Between a glass aquarium's bottom and the painted plywood it stands on, something has to even out bumps and grit, which could crack the pane. Design that layer.

The pane measures 1,594 × 594 mm, and the plywood has the same outline. The full tank presses with 6.7 kPa for many years. The layer may get wet, and a trim band hides its edge.

From the pane's centre, a drain fitting passes at 590 mm left and 200 mm to the rear. Its 48 mm hard washer must bear directly on the glass. A 60 mm hole for a hose and leads is at 715 mm left and 210 mm to the rear. The plywood has 70 mm openings at both places. Yearly need: 1,000.

A hard layer would pass every bump on to the glass, so this is foam. Closed cells keep it from soaking up drips. I make it 5 mm thick: enough to swallow grit and paint runs, and thin enough that the tank can't settle far to one side.

It covers the whole pane, 1,594 × 594 mm, because the walls stand on the pane's edge and load it most there. Two 70 mm holes line up with those in the plywood. Round the drain, this leaves 11 mm free on all sides of the washer, so no foam gets caught under it and the washer sits hard on the glass.

The sheet is cut on the laser table, which needs no tool for a piece this long.

The model, in CadQuery:

```python
"""Underlay."""

import cadquery as cq

LENGTH = 1600
DEPTH = 600
WALL = 2
TAPE = 1
UNDERLAY = 5
SHAFT_AT = (-715, 210)
DRAIN_AT = (-590, 200)
CUT_OUT = 70
TANK_L, TANK_D = LENGTH - 2 * (WALL + TAPE), DEPTH - 2 * (WALL + TAPE)

underlay = (
    cq.Workplane("XY")
    .box(TANK_L, TANK_D, UNDERLAY, centered=(True, True, False))
    .faces(">Z")
    .workplane(origin=(0, 0, UNDERLAY))
    .pushPoints([SHAFT_AT, DRAIN_AT])
    .hole(CUT_OUT)
)

result = underlay
```
